Pleated bellows shield a machine's cross beam from slurry. This part fixes the left end of one bellows to the right flank of a travelling head.

The datum is the bellows' top front corner. Sizes run rearward and downward.

- Bellows outline: 412 mm down the front, 315 mm back along the top, then 50 mm down the rear. Its pleats are 22 to 24 mm deep and fold flat against this part.
- Solid metal in the head's flank: a plate 25 mm thick along the front edge, and a level plate from 4 to 23 mm down, behind it. A 1.5 mm cover sheet lies over both, with 0.5 mm of play.
- A rack passes below, its top 26.7 mm down. The guide rails start 43 mm back.
- A fixed drip rail runs under the front edge, its top 415 mm down. A buffer bar juts from the head's flank, 219 to 251 mm down and from 25 mm back.
- Pull from the folds: about 50 N.
- Wet, gritty surroundings.
- Quantity: 120 a year.

The frame has to follow the bellows on three sides and stay clear of what runs beneath. I cut it as one open hook from 4.76 mm mild steel by laser, then paint it. The fabric is glued to its face.

The strip is 22 mm wide, about the depth of a pleat. Its lower edge along the top passes 4.7 mm above the rack, and its front leg ends 21 mm before the rails. That leg also clears the buffer bar behind it by 3 mm and the drip rail under its foot by 3 mm, so it can grow neither wider nor longer by much.

Four M5 screws hold it, on the strip's centreline. Two go into the upright plate, 90 and 360 mm down. Two go into the level plate, 120 and 270 mm back. For a 50 N pull four are ample; their spread keeps the long legs flat.

The holes are countersunk on the bellows' side, so the heads lie flush and the pleats close fully. The 4.76 mm plate holds the whole countersink, which is 2.85 mm deep.

CAD program (CadQuery, mm):

```python
"""Left bellows frame, drawn flat from the bellows' top front corner: x runs rearward, y upward, and z from mid-thickness toward the bellows."""

import cadquery as cq

STRIP = 4.76
CLEAR = {3: 3.4, 4: 4.5, 5: 5.5, 6: 6.6, 8: 9, 12: 13.5}
PLEAT = 22
X_BELLOWS = [(315, -50), (315, 0), (0, 0), (0, -412)]
X_FRAME_SCREWS = [(11, -360), (11, -90), (120, -11), (270, -11)]

path = X_BELLOWS
screws = X_FRAME_SCREWS
inner = [(PLEAT, -412), (PLEAT, -PLEAT), (315 - PLEAT, -PLEAT), (315 - PLEAT, -50)]

frame = (
    cq.Workplane("XY")
    .polyline(path + inner)
    .close()
    .extrude(STRIP / 2, both=True)
    .faces(">Z")
    .workplane(origin=(0, 0, 0))
    .pushPoints(screws)
    .cskHole(CLEAR[5], 2 * 5.6, 90)
)

result = frame
```
